One part for both helium couplings of a cartridge, 2,000 a year. Distances run from the head's outer face, inwards negative.

- **Coupling body:** 18 mm bore, from its inner end at -14 mm to a shoulder at -10 mm. The threaded wall round it is only about 1.3 mm thick.
- **Port in the head:** 21 mm wide, floor at -20 mm, with a 12 mm gas hole in the middle.
- **Spring:** 15 mm outside, 11.4 mm inside, pressing inwards at -10 mm with 48 to 100 N.
- **Centre:** guides a sliding 3.9 mm valve tail in one coupling. In the other it holds a fixed stem of that size, flared to 5.4 mm behind the plate at -14 mm.
- **Stem loads:** 615 N outwards, 360 N inwards.
- **Flow:** 1.55 litres a second, in either direction.

Outward pull is easy: the plate bears on the body's shoulder. Inward push is harder, because a tight press fit would swell the thin threaded wall. The fit is therefore light, 0.02 mm, and a skirt does the holding. It reaches to 0.4 mm from the port's floor, so the retainer can't leave its seat.

The plate is 4 mm thick, with a 4 mm reamed hole for the tail. Six 3.5 mm gas holes lie on a 10 mm circle. The spring covers part of them and leaves about 42 mm² open. The webs between them are 1.5 mm wide, and 615 N shears them at 615 / (6 × 1.5 × 4) = 17 MPa.

The skirt's 14.5 mm bore clears all the holes. Brass is a good bearing for the sliding tail and turns quickly. The retainer is turned and reamed from bar, drilled in a jig, and tumbled to remove burrs.

The part in build123d (millimetres):

```python
"""Retainer."""

from build123d import *

PORT_DEPTH = 20
BREAK = 0.3
STUD_L = 14
RETAINER_D, RETAINER_T, GUIDE_D, TIGHT = 18, 4, 4, 0.02  # a light press fit, which the thin stud bears
SKIRT_BORE, SKIRT_Z = 14.5, 0.4 - PORT_DEPTH  # the port's floor traps the retainer by this skirt
FLOW_HOLES, FLOW_HOLE_D, FLOW_CIRCLE_D = 6, 3.5, 10
RETAINER_Z = RETAINER_T - STUD_L
RETAINER = [(RETAINER_D - BREAK, RETAINER_Z), (RETAINER_D + TIGHT, RETAINER_Z - 2 * BREAK),
            (RETAINER_D + TIGHT, SKIRT_Z)]
UP = (Align.CENTER, Align.CENTER, Align.MIN)


def half_section(contour):
    """The face between a turned contour and its axis."""
    points = [(0, contour[0][1]), *contour, (0, contour[-1][1])]
    return Face(Wire.make_polygon([(d / 2, 0, z) for d, z in points]))


with BuildPart() as part:
    revolve(half_section(RETAINER))
    with Locations((0, 0, SKIRT_Z)):
        Cylinder(SKIRT_BORE / 2, -STUD_L - SKIRT_Z, align=UP, mode=Mode.SUBTRACT)
    with Locations((0, 0, RETAINER_Z)):
        Hole(GUIDE_D / 2)
        with PolarLocations(FLOW_CIRCLE_D / 2, FLOW_HOLES):
            Hole(FLOW_HOLE_D / 2)

result = part.part
```
